On a glue machine's moving upright unit, one bracket gathers the ends of spring, leads and air. Its datum is a motor plate's right face (x 0), the unit's rear plane (y 0, backwards positive) and a cable chain's upper seat (z 0). It is carried by M5 threads at y 73, z -21.5 and -45.5. The chain's end hangs below z 0, with M4 screws at x -79.5, y 115 and 139. A spring hook of 1 mm wire pulls down with up to 19 N at x -69.5, y -24. An air valve stands above x -29.5, y 75, with M3 screws 20 apart at y 68 and two 8 mm ports 14 apart at y 82. A 20 mm socket faces right at y 140, z -38, and an M5 cable clamp at y 86, z -98. A sensor at y 91, looking up from z -172, must detect its arrival. Yearly: 200.

The fixings lie in one level and one upright plane, so a single bend serves them all. I use 3 mm DC01, laser-cut and bent: thick enough to tap M5 for the clamp.

The level leg reaches 102 mm to the left. A tongue 16 mm wide runs forward to the spring, with a 3 mm countersunk hole that eases the hook's bend. At the tongue's root the stress is 19 x 31 / 24 = 25 MPa. About the two mounting screws, 24 mm apart, the spring's 97 mm lever gives 77 N on each, which clamping friction holds.

The upright leg carries the 20.3 mm socket hole, then tapers down into a flag 12 mm wide. The flag ends at z -170.5, 1.5 mm above the sensor, and saves a separate target. Two 9 mm holes let the valve's ports through.

CAD program (FreeCAD, mm):

```python
"""Top bracket."""

import math
import FreeCAD as App
import Part
from FreeCAD import Vector

LEFT = Vector(-1, 0, 0)
BACK = Vector(0, 1, 0)
UP = Vector(0, 0, 1)
DOWN = Vector(0, 0, -1)
CLEAR = {3: 3.4, 4: 4.5, 5: 5.5, 6: 6.6, 8: 9}  # ISO 273 clearance holes


def about(size, middle=0):
    """The span of that size about a middle."""
    return middle - size / 2, middle + size / 2


def grid(xs, ys, zs):
    return [(x, y, z) for x in xs for y in ys for z in zs]


WALL_TOP = 912
GUN_SOCKET_D = 20
RAIL_W = 45
RAIL_LENGTH = {"Y": 831, "X": 1200, "Z": 228}
BLOCK_W = 55
BLOCK_L = 45
AXLE_Y = BLOCK_L / 2
MOTOR_PLATE_T = 5
EAR_Y, EAR_Z = about(24, AXLE_Y), -73  # two threads for a bracket
CARRIAGE_TOP = 68
SPRING_POST_AT = (-37, -22)
SENSOR_H = 32
SENSOR_GAP = 1.5
BEAM_BACK = 793
CARRIAGE_X = 352
SADDLE_T = 10
SADDLE_Z = WALL_TOP + CARRIAGE_TOP
BEAM_Z = SADDLE_Z + SADDLE_T + RAIL_W / 2
ADAPTER_T = 10
Z_BACK, Z_START, HEAD_Z = BEAM_BACK - CARRIAGE_TOP - ADAPTER_T, 906, 1038
Z_AXLE = Z_START + RAIL_LENGTH["Z"] + AXLE_Y
LINK_PITCH = 30
CHAIN_H = 28
CHAIN_SCREWS = about(24)
X_CHAIN_RISE = 176
X_CHAIN_END = 320
X_CHAIN_Y = 842
TRAY_T = 2
CHAIN_TRAY_DROP = 28.5
X_SENSOR_Y = 13
X_CHAIN_Z = BEAM_Z - CHAIN_TRAY_DROP + TRAY_T + CHAIN_H / 2
TOP_BRACKET_T, TOP_BRACKET_REACH, TOP_BRACKET_Y, TOP_BRACKET_DROP, TOP_BRACKET_FLANGE_Y = 3, 102, (7, 157), 60, 66
TOP_BRACKET_AT = (CARRIAGE_X + BLOCK_W / 2 + MOTOR_PLATE_T, Z_BACK, X_CHAIN_Z + X_CHAIN_RISE + CHAIN_H / 2)
FLAG_Y, FLAG_TIP = about(12, BEAM_BACK + X_SENSOR_Y - Z_BACK - 1), 20  # the X sensor's flag
FLAG_DROP = TOP_BRACKET_AT[2] - (BEAM_Z - CHAIN_TRAY_DROP + TRAY_T + SENSOR_H + SENSOR_GAP)
SPRING_OUT = 24
TONGUE_W, TONGUE_NOSE = 16, 4.5
SPRING_POST_D = 7
SPRING_AT = (CARRIAGE_X + SPRING_POST_AT[0], Z_BACK - SPRING_OUT, HEAD_Z + SPRING_POST_AT[1] + SPRING_POST_D / 2)
HOOK_HOLE = (SPRING_AT[0] - TOP_BRACKET_AT[0], -SPRING_OUT, TOP_BRACKET_T)
HOOK_HOLE_D, HOOK_HOLE_SINK = 3, 5
AIR_VALVE_AT, AIR_VALVE_PORTS, AIR_VALVE_SCREWS = (-29.5, 75), grid(about(14), [7], [0]), grid(about(20), [-7], [0])
GUN_SOCKET_AT = (TOP_BRACKET_T, 140, -38)
TOP_BRACKET_CLIP_TAP = (TOP_BRACKET_T, 86, -98)
TOP_BRACKET_HOLES = grid([TOP_BRACKET_T], [-EAR_Z], [y - AXLE_Y + Z_AXLE - TOP_BRACKET_AT[2] for y in EAR_Y])
TOP_BRACKET_CHAIN_HOLES = grid([X_CHAIN_END - LINK_PITCH / 2 - TOP_BRACKET_AT[0]], [X_CHAIN_Y - Z_BACK + y for y in CHAIN_SCREWS], [0])
TOP_BRACKET_VALVE_HOLES = [(AIR_VALVE_AT[0] + x, AIR_VALVE_AT[1] + y, 0) for x, y, _ in AIR_VALVE_SCREWS]


def block(xs, ys, zs):
    """A box between three spans."""
    return Part.makeBox(xs[1] - xs[0], ys[1] - ys[0], zs[1] - zs[0], Vector(xs[0], ys[0], zs[0]))


def folded(t, drop, reach, span):
    """Sheet of thickness t with a flange down, bent to an inside radius of one thickness."""
    y = span[0]
    bend = Vector(-t, y, -t)
    middle = Vector(math.sqrt(0.5), 0, math.sqrt(0.5))
    outer = Part.Arc(Vector(t, y, -t), bend + middle * (2 * t), Vector(-t, y, t)).toShape()
    inner = Part.Arc(Vector(-t, y, 0), bend + middle * t, Vector(0, y, -t)).toShape()
    top = Part.makePolygon([Vector(-t, y, t), Vector(-reach, y, t), Vector(-reach, y, 0), Vector(-t, y, 0)])
    flange = Part.makePolygon([Vector(0, y, -t), Vector(0, y, -drop), Vector(t, y, -drop), Vector(t, y, -t)])
    section = Part.Wire([outer, *top.Edges, inner, *flange.Edges])
    return Part.Face(section).extrude(BACK * (span[1] - span[0]))


def drill(mouths, way, d, depth):
    """Cylinders to cut a pattern of holes."""
    return [Part.makeCylinder(d / 2, depth, Vector(*at), way) for at in mouths]


t, (front, back) = TOP_BRACKET_T, TOP_BRACKET_Y
sheet = folded(t, TOP_BRACKET_DROP, TOP_BRACKET_REACH, (TOP_BRACKET_FLANGE_Y, back))
plate = block((-TOP_BRACKET_REACH, -2 * t), (front, back), (0, t))

tongue = block(about(TONGUE_W, HOOK_HOLE[0]), (-SPRING_OUT - TONGUE_NOSE, front + t), (0, t))
nose = [e for e in tongue.Edges if e.BoundBox.ZLength > t / 2 and e.CenterOfMass.y < -SPRING_OUT and e.BoundBox.XLength < t / 2 and e.BoundBox.YLength < t / 2]
tongue = tongue.makeFillet(t, nose)

corners = [
    (TOP_BRACKET_FLANGE_Y, -TOP_BRACKET_DROP),
    (FLAG_Y[0], FLAG_TIP - FLAG_DROP),
    (FLAG_Y[0], -FLAG_DROP),
    (FLAG_Y[1], -FLAG_DROP),
    (FLAG_Y[1], -TOP_BRACKET_DROP),
]
outline = Part.makePolygon([Vector(0, y, z) for y, z in corners + corners[:1]])
flag = Part.Face(outline).extrude(Vector(t, 0, 0))

bracket = sheet.multiFuse([plate, tongue, flag]).removeSplitter()

holes = [
    *drill(TOP_BRACKET_HOLES, LEFT, CLEAR[5], t),
    *drill(TOP_BRACKET_CHAIN_HOLES, UP, CLEAR[4], t),
    *drill(TOP_BRACKET_VALVE_HOLES, UP, CLEAR[3], t),
    *drill([TOP_BRACKET_CLIP_TAP], LEFT, 5, t),
    *drill([HOOK_HOLE], DOWN, HOOK_HOLE_D, t),
    Part.makeCone(HOOK_HOLE_SINK / 2, HOOK_HOLE_D / 2, (HOOK_HOLE_SINK - HOOK_HOLE_D) / 2, Vector(*HOOK_HOLE), DOWN),
    *drill([GUN_SOCKET_AT], LEFT, GUN_SOCKET_D + 0.3, t),
    *drill([(AIR_VALVE_AT[0] + x, AIR_VALVE_AT[1] + y, 0) for x, y, _ in AIR_VALVE_PORTS], UP, 9, t),
]
for hole in holes:
    bracket = bracket.cut(hole)

result = bracket
Part.show(result)
```
